Holds the outer ring of a swivel bearing down in its housing, and a light diffuser with it.
- Datum: the bearing's top face, z = 0, on its axis.
- Bearing outer ring: 70 mm inside, 76 mm outside.
- Housing: top at z = -0.1, out to 46 mm radius. Six M3 threads on 43 mm radius, first at 30 degrees, start at z = -6.5.
- Diffuser: a lip with its top at z = 0 from 46.9 mm radius outward, and a wall above it from 48.8 mm. The lip has to be trapped.
- Not turning with it: a hub out to 32.5 mm radius, and a sole at z = 3.5.
- Tilting loads from walking lift the bearing with up to 460 N at one screw.
- Indoor dust. 120 a year.

The ring spans from the bearing to the diffuser, so one set of six screws holds both. Its bore is 72 mm, which covers 2 mm of the bearing's outer ring and stays 3.5 mm clear of the fixed hub. Its outside is 97 mm. That traps 1.6 mm of the diffuser's lip and leaves 0.3 mm to the wall.

The bearing stands 0.1 mm proud of the housing, so the flat underside clamps the bearing first.

A thickness of 2.5 mm leaves 1 mm to the sole passing above. The screws must not stand out there, so their holes are countersunk to 6.72 mm, the size of an M3 head.

At the worst screw, 460 N acts about 6 mm inboard. Over the 38 mm of ring left beside the countersink that is 70 MPa, a quarter of what 6061-T6 yields at.

The ring is turned from tube, which wastes less than bar, and the holes are drilled in a jig.

CAD program (FreeCAD, mm):

```python
"""Clamp ring. The bearing's top face, z = 0 in the brief, lies at z = 63.5 here."""

import math

import FreeCAD as App
import Part
from FreeCAD import Vector

UP = Vector(0, 0, 1)


def polar(r, angle):
    return r * math.cos(math.radians(angle)), r * math.sin(math.radians(angle))


def pitch_circle(r, count, start=0):
    return [polar(r, start + 360 * k / count) for k in range(count)]


CLEAR = {1.6: 1.8, 2: 2.1, 2.5: 2.9, 3: 3.4, 4: 4.5, 5: 5.5}
SINK = {2.2: 3.8, 3: 6.72, 4: 8.96}  # ISO 7050 and ISO 10642 heads
MODULE_TOP = 66
RACE_TOP = 63.5
TIER_POSTS = pitch_circle(43, 6, 30)


def bosses(d, points, z0, z1):
    return [Part.makeCylinder(d / 2, z1 - z0, Vector(x, y, z0)) for x, y in points]


def countersinks(size, points, z):
    r = SINK[size] / 2
    return [Part.makeCone(r, size / 2, r - size / 2, Vector(x, y, z), -UP) for x, y in points]


def turned(profile):
    points = [Vector(x, 0, z) for x, z in profile]
    face = Part.Face(Part.makePolygon(points + points[:1]))
    return face.revolve(Vector(0, 0, 0), UP, 360)


CLAMP_RING = [(36, RACE_TOP), (48.5, RACE_TOP), (48.5, MODULE_TOP - 0.3), (48.2, MODULE_TOP), (36, MODULE_TOP)]

ring = turned(CLAMP_RING)
ring = ring.cut(bosses(CLEAR[3], TIER_POSTS, RACE_TOP, MODULE_TOP))
ring = ring.cut(countersinks(3, TIER_POSTS, MODULE_TOP))

result = ring.removeSplitter()
Part.show(result)
```
